Holds one large outlet in the front of a power strip; each strip has two, so 40,000 are needed a year.

- Bay: 60 mm along the strip.
- Outlet: a box 37.6 mm along and 30 mm across, corner radius 5.5 mm, pushed in from the front. Its flange, 43 x 35.6 mm, rests on the carrier's face. A sprung barb at the middle of each short side stands out 0.8 mm and hooks 2.2 mm behind that face.
- Plugs push and pull with up to 60 N.
- Housing track, depths from the face: lips 37.4 mm apart and 1.8 mm thick, then a groove 41.8 mm wide from 1.8 to 3.8 mm. Its floor is two rails, 35.4 mm apart inside and 37.8 mm outside, with pockets beyond them down to 5.2 mm.
- Slides in endways, and stops the housing's walls from spreading when a cord is tugged sideways.
- Must not feed a flame.

The barbs hook 2.2 mm behind the face, so the plate is 2 mm thick and leaves them 0.2 mm of play. Its opening is 37.9 x 30.3 mm, 0.15 mm clear all round. The flange then covers its edge by about 2.6 mm, and each barb catches 0.65 mm.

Such a large hole leaves only 3.25 mm of plate along each side. Two cross ribs, 21.3 mm either side of the centre, tie these strips together. They are 1.2 mm thick, 6 mm high and 34.8 mm long. If they alone took the 60 N at mid-span, each would see 30 x 36.6 / 4 / 7.2 = 38 MPa. Joined to the plate, which shares the load, they see much less.

Plug forces leave through tongues 1.6 mm thick, which push on the rails and pull on the lips. A bead under each tongue hooks behind its rail and holds the wall in. The part is PC-ABS V0 from a two-plate mould with a flat parting.

The part in CadQuery (millimetres):

```python
"""C19 carrier."""

import cadquery as cq

RAIL_IN = 17.7
WALL, DRAFT, ROOT_R = 1.5, 0.6, 0.5
PLATE_W, SEAM = 36.8, 0.5
PLATE_T = 2
TONGUE_IN, TONGUE_OUT, TONGUE_T = 15.8, 20.6, 1.6
BEAD_W, BEAD_H = 1.4, 1.2  # behind the rails: each module ties the housing's walls together
LEAD_IN = 0.8  # at the ends of tongues and beads
BETWEEN_RAILS = 2 * RAIL_IN - 0.6
BRACE_T, BRACE_DEPTH, BRACE_OFF = 1.2, 8, 2.5  # cross ribs under caps and carriers
C19_L = 60
C19_GROOVE = (34.6, 27, 4)
CUTOUT_PLAY = 0.15
DECK = PLATE_T + TONGUE_T  # depth of the tongues' underside, from the face


def outline(x, y, radius, grow=0):
    """A rounded rectangle."""
    return cq.Sketch().rect(x + 2 * grow, y + 2 * grow).vertices().fillet(radius + grow)


def tongue_ramps(length):
    """What is taken off under the ends of a tongue, where it meets the rails."""
    return (
        cq.Workplane("XZ", origin=(0, TONGUE_OUT, 0))
        .pushPoints([(-length / 2, -DECK), (length / 2, -DECK)])
        .polygon(4, 2 * LEAD_IN)
        .extrude(TONGUE_OUT - BETWEEN_RAILS / 2)
    )


def make_tongues(length):
    """The two edges of a module that run in the housing."""
    tongue = (
        cq.Workplane("XY", origin=(0, TONGUE_IN, -DECK))
        .box(length, TONGUE_OUT - TONGUE_IN, TONGUE_T, centered=(True, False, False))
        .edges("|Z").edges(">Y").chamfer(LEAD_IN)
    )
    bead = (
        cq.Workplane("XY", origin=(0, TONGUE_OUT - BEAD_W, -DECK - BEAD_H))
        .box(length - 2 * LEAD_IN, BEAD_W, BEAD_H, centered=(True, False, False))
        .edges("|Z").edges("<Y").chamfer(LEAD_IN)
    )
    tongue = tongue.union(bead).cut(tongue_ramps(length))
    return tongue.union(tongue.mirror("XZ"))


def make_plate(length, braces=()):
    """The face of a module; braces are the places of its cross ribs."""
    plate = (
        cq.Workplane("XY", origin=(0, 0, -PLATE_T))
        .box(length, PLATE_W, PLATE_T, centered=(True, True, False))
        .faces(">Z").edges().chamfer(SEAM)
        .union(make_tongues(length))
    )
    roots = cq.selectors.BoxSelector(
        (-length, -TONGUE_OUT + 0.1, -PLATE_T - 0.1),
        (length, TONGUE_OUT - 0.1, -PLATE_T + 0.1),
    )
    plate = plate.edges("|X").edges(roots).fillet(SEAM / 2)
    for x in braces:
        # the ribs narrow downwards so that they leave the mould
        rib = (
            cq.Workplane("YX", origin=(x, 0, -PLATE_T))
            .placeSketch(outline(BETWEEN_RAILS, BRACE_T, ROOT_R / 2))
            .extrude(BRACE_DEPTH - PLATE_T, taper=DRAFT)
        )
        plate = plate.union(rib)
    return plate


length = C19_L
cutout = outline(*C19_GROOVE, grow=WALL + CUTOUT_PLAY)
unit_l = C19_GROOVE[0] + 2 * WALL

brace = unit_l / 2 + BRACE_OFF
carrier = make_plate(length, (-brace, brace)).cut(
    cq.Workplane("XY").placeSketch(cutout).extrude(-DECK)
)

result = carrier
```
